A 20 mm camshaft must turn one way only. A one-way ball bearing, 20 x 47 x 14, holds it back with up to 29 N m and also carries about 3 kN across the shaft. Design what holds this bearing in a 6 mm steel plate with a 52 mm hole.

Measure from the plate's outer face. The bearing lies inside, from 4 to 18 deep, and goes in from there. A key, 3 x 3 x 10, stands 1.5 out of its outer ring, flush with the inner end. Outside, a 36 mm hub on the shaft needs a face to run against, 12 out. From 9.5 out, a hand lever swings past 20 from the shaft's axis. Inside there is room to a radius of 31.8, where a screw's head stands on the plate. No screws can be reached. Indoors, greased, 1,200 a year.

With no screws, the torque has to pass from ring to key to housing, and from there into the plate by a press fit. The spigot is 0.06 mm over the 52 mm hole. A square leading edge would shave the hole, so that edge has a lead-in chamfer of 0.5. The 2.5 mm behind it lie beyond the bearing seat and are thick; they alone press with about 90 MPa, and at a friction of 0.12 they hold some 115 N m against the 29.

A flange, 62 across and 12 thick, seats on the plate's inner face, 0.8 clear of the screw's head, and surrounds most of the bearing. The seat is 46.99, a light press, and ends on a shoulder. A 3 mm slot, 10 long, takes the key.

Outside, a nose carries the running face at 12. It is 44 across at first, then 36, so the lever passes with 2 mm to spare. The bore of 26 clears the shaft. All but the slot is round, so it is turned from free-cutting steel; the slot is milled and the fits are masked from the zinc.

The model, in FreeCAD:

```python
"""Sprag housing. The one-way bearing in it keeps the camshaft from turning back, with up to 29 N m. z = 0 is the plate's outer face, and z points outward."""

import FreeCAD as App
import Part
from FreeCAD import Vector

PRESS = 0.03
PLATE_T = 6
HOUSING_SPIGOT = 52
LEAD_IN = 0.5
BEARING_D = 47
BEARING_SEAT = BEARING_D - 0.01
CAM_HOUSING_D = 44
CAM_HOUSING_L = 12
CAM_BEARING_D = 26
SPRAG_W = 14
SPRAG_FLANGE = 12
SPRAG_FLANGE_D = 62
RING_KEY, RING_KEY_L, RING_KEY_SEAT = 3, 10, BEARING_D / 2 - 1.5  # in its outer ring


def turned(start, *steps, bore=0, edge=0.3):
    """The half section of a turned piece along z: from start, each step is (diameter, up to z). edge chamfers its ends, outside."""
    points, z = [], start
    for diameter, end in steps:
        points += [(diameter / 2, z), (diameter / 2, end)]
        z = end
    if edge:
        first, last = points[0][0], points[-1][0]
        points = [(first - edge, start), (first, start + edge), *points[1:-1], (last, z - edge), (last - edge, z)]
    points = [(bore / 2, start), *points, (bore / 2, z), (bore / 2, start)]
    return Part.Face(Part.makePolygon([Vector(x, 0, h) for x, h in points]))


HOUSING_NOSE = [(CAM_HOUSING_D, 5), (36, CAM_HOUSING_L)]

flange = -PLATE_T - SPRAG_FLANGE
origin, axis = Vector(0, 0, 0), Vector(0, 0, 1)
housing = turned(flange, (SPRAG_FLANGE_D, -PLATE_T), (HOUSING_SPIGOT + 2 * PRESS, 0), *HOUSING_NOSE, bore=CAM_BEARING_D, edge=0.8).revolve(origin, axis, 360)
seat = turned(flange, (BEARING_SEAT, flange + SPRAG_W), (42, flange + SPRAG_W + 1), edge=0).revolve(origin, axis, 360)
housing = housing.cut(seat)

# A chamfer on the spigot's leading edge, so that it doesn't shave the plate's hole
rim = HOUSING_SPIGOT / 2 + PRESS
corner = [(-LEAD_IN - 1, 1), (1, -LEAD_IN - 1), (1, 1), (-LEAD_IN - 1, 1)]
lead_in = Part.Face(Part.makePolygon([Vector(rim + x, 0, h) for x, h in corner])).revolve(origin, axis, 360)
housing = housing.cut(lead_in)

# The keyway opens into the bearing seat and has a round outer end
r = RING_KEY / 2
x0, x1 = RING_KEY_SEAT, RING_KEY_SEAT + RING_KEY
sides = Part.makePolygon([Vector(x1, r, flange), Vector(x0, r, flange), Vector(x0, -r, flange), Vector(x1, -r, flange)])
end = Part.Arc(Vector(x1, -r, flange), Vector(x1 + r, 0, flange), Vector(x1, r, flange)).toShape()
keyway = Part.Face(Part.Wire(sides.Edges + [end])).extrude(Vector(0, 0, RING_KEY_L))
housing = housing.cut(keyway).removeSplitter()

result = housing
Part.show(result)
```
